We need a removable rear wall for the upper part of a shore station that holds a hydraulic power pack; 60 a year. It must come off without undoing any cable or hose.

Datum: the panel's centre, seen from outside, x right, y up. The frame is 1600 wide and 900 high here. It has M8 threads at x ±138.5, ±415.5 and ±692.5 with y ±418, and at x ±775 with y ±100 and ±300. Their 16 mm heads stand 1.5 proud.

Fixed fittings point outward: a 110 × 106 mains inlet at (−660, −50), a 68 gauge at (−660, 150), a 24 aerial at (−660, 300) and a 42 water coupling at (−620, −300). An oil sight glass, 18 × 91, stands behind (0, −15) and must be readable. Cooling air needs at least 0.15 m² of opening. Rain and hands reach the panel.

A flat 2 mm sheet of S235, laser cut, does everything in one operation, and 60 a year would not repay a punch tool. It measures 1594 × 900, which leaves 3 mm at each side of the frame.

One window, 156 × 720, passes all four fittings with at least 15 mm around them, so the panel lifts off with every line inside the station still connected. The mains lead and the water hose that plug in from outside are another matter: they run through the closed window and hold the panel, so for these two the demand is missed. To meet it, the window must be opened to the panel's left edge by a gap 60 high at y −200, which stays 65 mm clear of the screw holes above and below. The panel is then drawn out past the fittings and moved to the right, and lead and hose leave through the gap. The post and the plate that carries the fittings lie behind it, so it opens no new way into the station. Until the gap is drawn, unplug both before the screws come out; with or without it, the station must be cut off from the mains before it is opened. A second, 30 × 160, shows the sight glass.

Air passes through 96 round-ended slots of 82 × 24, in eight columns of twelve. At 1844 mm² each they give 0.177 m². The columns stand 143 apart and keep clear of both windows.

The 20 screw holes are 10 mm for M8, which allows for a welded frame. Cut edges of the outline, windows and slots are broken by 0.3 on both faces, because people handle them. Paint follows.

The model, in CadQuery:

```python
"""Rear panel."""

import cadquery as cq

STATION_W = 1600
STATION_H = 1800
TUBE = 50
PANEL_H, PANEL_T, PANEL_GAP, PANEL_HOLE = 900, 2, 3, 10
PANEL_Z = STATION_H - PANEL_H / 2
VENT_L, VENT_W, VENT_ROWS, VENT_RISE = 82, 24, 12, 61.5
SIDE_VENT_PITCH = 143
REAR_VENTS = 8
BOLT_EDGE, RAIL_BOLTS, POST_BOLTS = 32, 6, 4
CROSS_BOLT_PITCH = 277
FRONT_BOLT_RISE = 200
INLET_X = 1460
INLET_WINDOW = (156, 720)
SIGHT_X = 800
SIGHT_Z = 1335
SIGHT_WINDOW = (30, 160)
BREAK = 0.3  # on the cut edges of sheets that a hand meets; small pieces are tumbled instead
UP = (True, True, False)


def rounded_sheet(width, height, radius):
    return cq.Workplane("XY").box(width, height, PANEL_T, centered=UP).edges("|Z").fillet(radius)


def vent_opening():
    """A vent's cut-out with broken edges, up through the sheet."""
    rim = (
        cq.Workplane("XY")
        .box(VENT_L + 4, VENT_W + 4, PANEL_T, centered=UP)
        .cut(cq.Workplane("XY").slot2D(VENT_L, VENT_W).extrude(PANEL_T))
        .faces("|Z")
        .edges()
        .chamfer(BREAK)
    )
    return cq.Workplane("XY").box(VENT_L + 2, VENT_W + 2, PANEL_T, centered=UP).cut(rim)


panel = rounded_sheet(STATION_W - 2 * PANEL_GAP, PANEL_H, 2)
for x, z, size in ((INLET_X, PANEL_Z, INLET_WINDOW), (SIGHT_X, SIGHT_Z, SIGHT_WINDOW)):
    panel = panel.cut(rounded_sheet(*size, 10).translate((STATION_W / 2 - x, z - PANEL_Z, 0)))

# The round holes stay sharp, as screws fill them
panel = panel.faces("|Z").edges().chamfer(BREAK)
panel = (
    panel.faces(">Z")
    .workplane(origin=(0, 0, 0))
    .rarray(CROSS_BOLT_PITCH, PANEL_H - 2 * BOLT_EDGE, RAIL_BOLTS, 2)
    .hole(PANEL_HOLE)
)
panel = (
    panel.faces(">Z")
    .workplane(origin=(0, 0, 0))
    .rarray(STATION_W - TUBE, FRONT_BOLT_RISE, 2, POST_BOLTS)
    .hole(PANEL_HOLE)
)

vent = vent_opening().solids().val()
vents = (
    cq.Workplane("XY")
    .rarray(SIDE_VENT_PITCH, VENT_RISE, REAR_VENTS, VENT_ROWS)
    .eachpoint(lambda place: vent.moved(place), True)
)

result = panel.cut(vents)
```
